- Job: store and pour 5000 mL of light-sensitive media, with 5% spare to the brim and the level visible.
- Datum: rim plane. The neck takes GL45 closures: thread 45 × 4 mm, bore 30 mm, 24 mm free below the rim.
- The cap lands on the rim between diameters 34 and 35.6 mm. Its flexible seal, 30.8 mm across, enters 1.4 mm.
- A plastic pouring ring snaps on: bore 37.5 mm, to be stretched 0.25 mm a side; catch 37.2 mm across, 1.55 to 2 mm below the rim; foot 3.3 mm below.
- Room: 365 mm to the rim, 210 mm wide; 1.75 kg at most.
- Load: full, 64 N, held level by the neck alone.
- Steam at 121 °C, 60 K shocks, machine washing upside down.
- Scale: 1000 to 4000 mL, every 500 mL.
- 10,000 a year.

Repeated 60 K shocks call for borosilicate glass 3.3, which expands by only 3.3 millionths a kelvin. It is blown in a split mould, then stained amber on the outside so that the level still shows.

The body is 185.8 mm across with a 3.5 mm wall, and holds about 5.5 L. A 34 mm heel radius keeps the glass even, and the 45° shoulder drains upside down. The base is 6 mm thick and pushed up 5 mm, so the bottle stands on a ring.

Held level, the 43 mm neck with its 30 mm bore sees 64 × 180/5,950 = 1.9 MPa, which is low for glass.

At the mouth, a 1 mm radius leads the cap's seal in and leaves a flat rim for its seat. A 38 mm bead over a 36.6 mm groove holds the pouring ring, whose foot stands on a ledge 3.3 mm down. Seven lines, moulded 0.25 mm proud and 20.5 mm apart on the straight wall, form the scale.

The part in CadQuery (millimetres):

```python
"""Bottle, upright: z = 0 is the plane it stands on, and the rim, the brief's datum, is at z = 328.5."""

from math import radians, tan
import cadquery as cq

THREAD_R, PITCH, ROOT_R, BORE_R = 22.5, 4, 21, 15
THREAD_TOP, THREAD_END = 6, 17.5  # below the rim
RIM_Z = 328.5  # 24 clear above the collar, for any GL45 cap
FOOT_R, HEEL = 90, 34  # the wall leans out a little from the heel to the knuckle
BODY_R, KNUCKLE_Z, KNUCKLE = 93, 207.5, 20
FLARE_R, FLARE_BLEND = 26.5, 12  # where the 45 degree shoulder meets the flare of the neck
NECK_R, NECK_Z, NECK_BLEND = 21.5, 293.5, 10
COLLAR_R, COLLAR_Z, COLLAR_UNDER, COLLAR_OVER = 24.5, 302.5, 2, 3.5
WALL, BASE = 3.5, 6
STAND_R, PUSH_R, PUSH_UP, PUSH_BLEND = 53, 36, 5, 18  # hollow of the base
LIP_R, GROOVE_R = 19, 18.3  # lip bead, and the groove for the ring
LIP_H, LEDGE = 1.4, 3.3  # below the rim: where the bead turns in at 45 degrees, and the ledge for the ring
MOUTH, LIP_EDGE, GROOVE_BLEND = 1, 0.5, 0.8  # radii of the fire-polished mouth, of the bead's top and in the groove
MARKS, MARK_Z, MARK_STEP, MARK_ARC = 7, 54, 20.5, 25
MARK_R, MARK_RISE = 0.9, 0.25
UPRIGHT_R, MARK_END = 0.95, 0.8  # radii of the bead that joins them, and of their ends
LEDGE_Z = RIM_Z - LEDGE
FLARE_Z = KNUCKLE_Z + BODY_R - FLARE_R
MITRE = WALL * tan(radians(22.5))  # keeps the wall even round the shoulder's corners
LEVELS = [MARK_Z + k * MARK_STEP for k in range(MARKS)]
OUTSIDE = [
    (0, PUSH_UP), (PUSH_R, PUSH_UP, PUSH_BLEND), (STAND_R, 0, PUSH_BLEND), (FOOT_R, 0, HEEL),  # base
    (BODY_R, KNUCKLE_Z, KNUCKLE), (FLARE_R, FLARE_Z, FLARE_BLEND), (NECK_R, NECK_Z, NECK_BLEND),  # shoulder
    (NECK_R, COLLAR_Z - COLLAR_UNDER, 1), (COLLAR_R, COLLAR_Z, 1), (ROOT_R, COLLAR_Z + COLLAR_OVER, 2),  # collar
    (ROOT_R, RIM_Z - THREAD_END - PITCH / 2, 1), (THREAD_R, RIM_Z - THREAD_END), (THREAD_R, RIM_Z - THREAD_TOP),  # thread
    (ROOT_R, RIM_Z - THREAD_TOP + THREAD_R - ROOT_R, 1), (ROOT_R, LEDGE_Z, 0.5),  # ledge
    (GROOVE_R, LEDGE_Z, GROOVE_BLEND), (GROOVE_R, RIM_Z - LIP_H - LIP_R + GROOVE_R, GROOVE_BLEND),  # groove
    (LIP_R, RIM_Z - LIP_H, GROOVE_BLEND), (LIP_R, RIM_Z, LIP_EDGE),  # lip bead
]
INSIDE = [
    (0, PUSH_UP + BASE), (PUSH_R, PUSH_UP + BASE, PUSH_BLEND), (STAND_R, BASE, PUSH_BLEND), (FOOT_R - WALL, BASE, HEEL - WALL),
    (BODY_R - WALL, KNUCKLE_Z - MITRE, KNUCKLE - WALL), (FLARE_R - WALL, FLARE_Z - MITRE, FLARE_BLEND + WALL),
    (BORE_R, NECK_Z, NECK_BLEND + WALL), (BORE_R, RIM_Z, MOUTH),
]


def profile(points):
    """Sketches a polygon through (r, z) or (r, z, corner radius)."""
    corners = [p[:2] for p in points]
    sketch = cq.Sketch().polygon(corners + corners[:1])
    for r, z, radius in (p for p in points if len(p) == 3):
        sketch = sketch.reset().vertices(cq.selectors.NearestToPointSelector((r, z, 0))).fillet(radius)
    return sketch.reset()


def wall_r(z):
    """Outside radius of the straight wall."""
    return FOOT_R + (BODY_R - FOOT_R) * z / KNUCKLE_Z


front = cq.Plane(origin=(0, 0, 0), xDir=(0, -1, 0), normal=(-1, 0, 0))
beads = [(wall_r(z) + MARK_RISE - MARK_R, z) for z in LEVELS]
low, high = (cq.Vector(0, -r, z) for r, z in (beads[0], beads[-1]))
# scale lines, and the upright that joins them
lines = (
    cq.Workplane(front)
    .pushPoints(beads)
    .circle(MARK_R)
    .revolve(MARK_ARC, (0, 0, 0), (0, 1, 0))
    .faces("%PLANE")
    .edges()
    .fillet(MARK_END)
)
upright = (
    cq.Workplane(cq.Plane(origin=(low + high) * 0.5, normal=high - low))
    .circle(UPRIGHT_R)
    .extrude((high - low).Length / 2 + UPRIGHT_R, both=True)
    .edges("%CIRCLE")
    .fillet(MARK_END)
)
bottle = (
    cq.Workplane("XZ")
    .placeSketch(profile(OUTSIDE + INSIDE[::-1]))
    .revolve(360, (0, 0, 0), (0, 1, 0))
    .union(lines.add(upright))
)

result = bottle
```
